This part holds a small gearmotor under a 1.6 mm circuit board, square and without rattle, on a classroom robot that needs 20,000 a year. From the gearbox's front face and the board's underside: the gearbox is 12 wide, 10 deep and 9 long, followed by a 14 mm can with rounded sides; the board has 2.6 mm holes 11 behind the face and 1.65 mm holes 15 behind, both 10.2 to each side; a stock rubber pad, 6 mm across and 1.5 thick, goes under the can; and a wheel turns round the central shaft, its ring of 10.8 mm inner radius starting 3.9 behind the face and its boss, 5.4 mm across, ending 1 mm ahead of it. The wheel lifts with 26 N at 3.5 mm ahead of the face and is pushed on with up to 50 N; nothing may hang more than 16 mm below the board.

The wheel's lift pries the motor's tail off the board with 26 x 3.5 = 91 N mm, so 8.3 N is needed 11 mm behind the face. The pad sits there, in line with the screws, squeezed by 0.35 mm. I expect about 30 N, to be tested. The clamp itself seats flat on the board, so the rubber takes up the motor's tolerance.

It is an ABS cover from a two-plate mould parted at the board face, with a drafted tunnel 12.1 mm wide. A 1.2 mm lip ahead of the gearbox and a saddle behind its corners hold it endwise with 0.1 mm play; the saddle takes the push of fitting the wheel. A 7 mm notch in the lip clears the boss. Over the gears the cover is only 11.3 mm deep, to run inside the wheel's ring, and 12.95 at the pad.

Two ears take 2.2 mm thread-forming screws through the board. Two pegs set the axle square, one narrowed so that their pitch may vary.

The part in FreeCAD (millimetres):

```python
"""Motor clamp, drawn upside down. z = 0 is the face that lies on the board's underside, and +z points down from it; y = 0 is the gearbox face, and +y points to the wheel."""

import FreeCAD as App
import Part
from FreeCAD import Vector
from math import radians, sqrt, tan

DRAFT, FINE_DRAFT, SHUT_OFF, LEAD_IN = 1, 0.6, 3.2, 0.3
MOTOR_W, MOTOR_H = 12, 10
GEARBOX_L = 9
CLAMP_WALL, CLAMP_PLAY, LIP_T, NOTCH_R, RIB_T, RIB_H = 1.3, 0.1, 1.2, 3.5, 1.2, 2.6
EAR_PITCH, EAR_BACK, EAR_D, EAR_H, EAR_WEB = 20.4, 11, 5, 5.5, 2  # a 3 mm driver reaches the screws past the battery holder above the board
CLAMP_PILOT = 1.75
PEG_D = 1.5
PEG_H = 1.3
PEG_BACK = 15
PEG_FLAT = 1.1
FLANGE_W = 3.6
CLAMP_L = PEG_BACK + FLANGE_W / 2
PAD_T = 1.5
PAD_SQUEEZE = 0.35
PAD_ROOM = 6.6
PAD_ROOF = 1.8
PAD_SEAT = MOTOR_H + PAD_T - PAD_SQUEEZE


def lean(height, angle=DRAFT):
    return height * tan(radians(angle))


def outline(x, back, front, z, r_back, r_front):
    """Rectangle from -x to x and from back to front, with its corners rounded."""
    b, f, k = r_back, r_front, 1 - sqrt(0.5)
    corners = [
        (Vector(x - b, back, z), Vector(x - k * b, back + k * b, z), Vector(x, back + b, z)),
        (Vector(x, front - f, z), Vector(x - k * f, front - k * f, z), Vector(x - f, front, z)),
        (Vector(f - x, front, z), Vector(k * f - x, front - k * f, z), Vector(-x, front - f, z)),
        (Vector(-x, back + b, z), Vector(k * b - x, back + k * b, z), Vector(b - x, back, z)),
    ]
    edges = []
    for i, (start, middle, end) in enumerate(corners):
        if start.distanceToPoint(end) > 1e-6:
            edges.append(Part.Arc(start, middle, end).toShape())
        edges.append(Part.LineSegment(end, corners[(i + 1) % 4][0]).toShape())
    return Part.Wire(edges)


def drafted(x, back, front, z, height, shrink, r_back=0, r_front=0):
    """Block on such a rectangle, whose sides come in by shrink over its height."""
    low = outline(x, back, front, z, r_back, r_front)
    high = outline(x - shrink, back + shrink, front - shrink, z + height,
                   r_back - shrink if r_back else 0, r_front - shrink if r_front else 0)
    return Part.makeLoft([low, high], True, True)


def prism(points, along):
    return Part.Face(Part.makePolygon(points + points[:1])).extrude(along)


inside, play = MOTOR_W + CLAMP_PLAY, CLAMP_PLAY / 2
# The cover's top is PAD_ROOF above the pad's seat, 12.95 mm from the board
roof, top = MOTOR_H + CLAMP_PLAY, PAD_SEAT + PAD_ROOF
width, house_front = inside + 2 * CLAMP_WALL + 2 * lean(top, FINE_DRAFT), PAD_ROOM / 2 + CLAMP_WALL - EAR_BACK
front = LIP_T + 0.2
clamp = drafted(width / 2, front - CLAMP_L - 2 * LIP_T, front, 0, top, lean(top, FINE_DRAFT), 0.6, 0.6)

# Two ears, each a boss on a web, and a flange behind them
ears = [drafted(EAR_PITCH / 2, -EAR_BACK - EAR_WEB / 2, -EAR_BACK + EAR_WEB / 2, 0, EAR_H, lean(EAR_H))]
for x in (-EAR_PITCH / 2, EAR_PITCH / 2):
    ears.append(Part.makeCone(EAR_D / 2, EAR_D / 2 - lean(EAR_H), EAR_H, Vector(x, -EAR_BACK, 0)))
flange = drafted((EAR_PITCH + FLANGE_W) / 2, -CLAMP_L, -EAR_BACK, 0, CLAMP_WALL, lean(CLAMP_WALL), FLANGE_W / 2)
clamp = clamp.multiFuse(ears + [flange]).removeSplitter()

# The cover is lower over the gears, where it runs into the hub; its open rear end slopes, for the mould shuts there
over_gears = prism([
    Vector(-width, house_front, top),
    Vector(-width, house_front + 1, MOTOR_H + CLAMP_WALL),
    Vector(-width, 2 * LIP_T, MOTOR_H + CLAMP_WALL),
    Vector(-width, 2 * LIP_T, top),
], Vector(2 * width, 0, 0))
rear = prism([
    Vector(-width, -CLAMP_L, 0),
    Vector(-width, lean(top, SHUT_OFF) - CLAMP_L, top),
    Vector(-width, -2 * CLAMP_L, top),
    Vector(-width, -2 * CLAMP_L, 0),
], Vector(2 * width, 0, 0))
clamp = clamp.cut(over_gears).cut(rear).removeSplitter()
clamp = clamp.makeFillet(0.45, [
    e for e in clamp.Edges
    if e.BoundBox.ZMin > MOTOR_H and not (abs(e.CenterOfMass.x) < 1 and -CLAMP_L / 2 < e.CenterOfMass.y < 0)
])

# The motor's tunnel with its lead-in, and the pad's room
spread = lean(roof, FINE_DRAFT)
tunnel = drafted(inside / 2 + spread, play - 2 * CLAMP_L, play + spread, 0, roof, spread)
mouth = spread + LEAD_IN
lead_in = drafted(inside / 2 + mouth, play - 2 * CLAMP_L, play + mouth, 0, 2 * LEAD_IN, 2 * LEAD_IN)
pad_room = drafted((inside - 1) / 2, -EAR_BACK - PAD_ROOM / 2, -EAR_BACK + PAD_ROOM / 2,
                   roof, PAD_SEAT - roof, lean(PAD_SEAT - roof), 1, 1)
clamp = clamp.cut(tunnel).cut(lead_in).cut(pad_room)

# The lip in front of the gearbox is notched well clear of the hub's boss
y = -2 * LIP_T
left, right = Vector(-NOTCH_R, y, MOTOR_H / 2), Vector(NOTCH_R, y, MOTOR_H / 2)
notch = Part.Wire([
    Part.makePolygon([left, Vector(-NOTCH_R - 0.5, y, 0), Vector(NOTCH_R + 0.5, y, 0), right]),
    Part.Arc(right, Vector(0, y, MOTOR_H / 2 + NOTCH_R), left).toShape(),
])
clamp = clamp.cut(Part.Face(notch).extrude(Vector(0, 4 * LIP_T, 0))).removeSplitter()

# Two saddles cradle the can; the first stands behind the gearbox's corners and takes the push on the wheel
saddles = []
saddle_w, saddle_top = inside + CLAMP_WALL, PAD_SEAT + 0.1
saddle_h = RIB_H + saddle_top - roof
gap = (PAD_ROOM + 0.2) / 2
for back in (GEARBOX_L + play, EAR_BACK + PAD_ROOM / 2 + 0.2):
    y = -back - RIB_T
    saddle = Part.makeBox(saddle_w, RIB_T, saddle_h, Vector(-saddle_w / 2, y, saddle_top - saddle_h))
    pad_gap = prism([
        Vector(-gap, y, saddle_top - PAD_T),
        Vector(gap, y, saddle_top - PAD_T),
        Vector(gap - lean(PAD_T, SHUT_OFF), y, saddle_top),
        Vector(lean(PAD_T, SHUT_OFF) - gap, y, saddle_top),
    ], Vector(0, RIB_T, 0))
    can = Part.makeCylinder(inside / 2, RIB_T + 2, Vector(0, y - 1, MOTOR_H / 2), Vector(0, 1, 0))
    saddles += saddle.cut(pad_gap).cut(can).Solids
clamp = clamp.multiFuse(saddles).removeSplitter()

# Pilot holes for 2.2 mm thread-forming screws
for x in (-EAR_PITCH / 2, EAR_PITCH / 2):
    base = Vector(x, -EAR_BACK, 0)
    clamp = clamp.cut(Part.makeCylinder(CLAMP_PILOT / 2, EAR_H, base))
    clamp = clamp.cut(Part.makeCone(CLAMP_PILOT / 2 + LEAD_IN, CLAMP_PILOT / 2, LEAD_IN, base))

# Two pegs square the axle to the board; one is narrowed along their line, so that their pitch may stray
round_peg = Part.makeCylinder(PEG_D / 2, PEG_H, Vector(-EAR_PITCH / 2, -PEG_BACK, -PEG_H))
x, r = EAR_PITCH / 2, PEG_FLAT / 2
y0, y1 = -PEG_BACK - (PEG_D - PEG_FLAT) / 2, -PEG_BACK + (PEG_D - PEG_FLAT) / 2
slot = Part.Wire([
    Part.LineSegment(Vector(x + r, y0, -PEG_H), Vector(x + r, y1, -PEG_H)).toShape(),
    Part.Arc(Vector(x + r, y1, -PEG_H), Vector(x, y1 + r, -PEG_H), Vector(x - r, y1, -PEG_H)).toShape(),
    Part.LineSegment(Vector(x - r, y1, -PEG_H), Vector(x - r, y0, -PEG_H)).toShape(),
    Part.Arc(Vector(x - r, y0, -PEG_H), Vector(x, y0 - r, -PEG_H), Vector(x + r, y0, -PEG_H)).toShape(),
])
flat_peg = Part.Face(slot).extrude(Vector(0, 0, PEG_H))
clamp = clamp.multiFuse([round_peg, flat_peg]).removeSplitter()
clamp = clamp.makeChamfer(LEAD_IN, [e for e in clamp.Edges if e.CenterOfMass.z < -PEG_H + 0.01])

result = clamp
Part.show(result)
```
